Needed: a slider that a screw moves along an air cylinder, carrying the switch that ends the piston's stroke.

The screw is M8 x 1.25; its axis is the datum. The machine's flat base lies 19 mm below it. The cylinder's flat wall stands 11 mm to one side, from 7 mm above the axis upward. The cylinder's thicker end caps leave 340 mm between them, and the slider needs at least 300 mm of travel.

The switch is 24 mm long and must lie close to the wall, 37 to 46 mm above the axis. Its lug hangs below the body, set back 6 mm from the sensing face, with a hole for an M4 screw 32.5 mm above the axis.

The slider mustn't turn with the screw, and it is moved by hand only. It gets wiped with wet cloths. Yearly need: 300.

Acetal runs on a steel thread and along aluminium without grease, and water doesn't bother it. The outline is milled from plate and the M8 thread tapped right through, 24 mm long.

Nothing extra is needed to stop it turning. Its back runs 0.2 mm from the cylinder's wall and its sole 0.5 mm above the base. Dragged toward the wall, the slider touches it with the top of its back, 36.8 mm above the axis. The switch reaches higher, to 46 mm, and with its face flush with the back it would touch first and rub. So the arm is 6.3 mm thick, 0.3 mm more than the lug's set-back, which sets the switch 0.3 mm behind the back. When the back touches, the switch has come 0.2 x 46 / 36.8 = 0.25 mm nearer to the wall and is still 0.25 mm clear of it. Dragged the other way, the sole touches the base. The sole reaches 14 mm out on the far side of the screw to give that contact some leverage.

From the block an arm rises along the wall to 36.8 mm. The switch's lug is screwed to its far face; the body passes over the arm's top and lies close to the wall, 0.5 mm from it. A radius of 8 mm eases the arm's root.

The length equals the switch's, 24 mm, and leaves 316 mm of travel before the end caps stop it.

The model, in CadQuery:

```python
"""Dose slider. Origin on the screw's axis, y up. Its back on the cylinder and its sole on the base keep it from turning with the screw."""

import cadquery as cq

BASE_Z = 768
BASE_H = 144
BASE_TOP = BASE_Z + BASE_H
AXIS_Z = 965
AXIS_H = AXIS_Z - BASE_TOP
CYLINDER_TUBE_W = 72
REED_LUG = 8
SLIDER_L = 24
SLIDER_LIFT = 0.5
SLIDER_TOE = 14
SLIDER_ARM_T = 6.3  # the lug's set-back of 6, and 0.3 that keeps the switch off the cylinder
DOSE_OFFSET = 47
DOSE_H = 19
DOSE_D = 8

SLIDER_BACK = CYLINDER_TUBE_W / 2 + 0.2 - DOSE_OFFSET  # the face that runs along the cylinder
REED_H = AXIS_H - DOSE_H + 6.5

sole, top = SLIDER_LIFT - DOSE_H, REED_H - 3.7
slider = (
    cq.Workplane("XY")
    .circle(DOSE_D / 2)
    .polyline([(SLIDER_BACK, sole), (SLIDER_TOE, sole), (SLIDER_TOE, 9), (SLIDER_BACK + SLIDER_ARM_T, 16), (SLIDER_BACK + SLIDER_ARM_T, top), (SLIDER_BACK, top)])
    .close()
    .extrude(SLIDER_L / 2, both=True)
    .edges("|Z")
    .edges(cq.selectors.NearestToPointSelector((SLIDER_BACK + SLIDER_ARM_T, 16, 0)))
    .fillet(8)
)
reed_hole = cq.Workplane("YZ", origin=(SLIDER_BACK + SLIDER_ARM_T, REED_H - REED_LUG, 0)).circle(4 / 2).extrude(-SLIDER_ARM_T)

result = slider.cut(reed_hole)
```
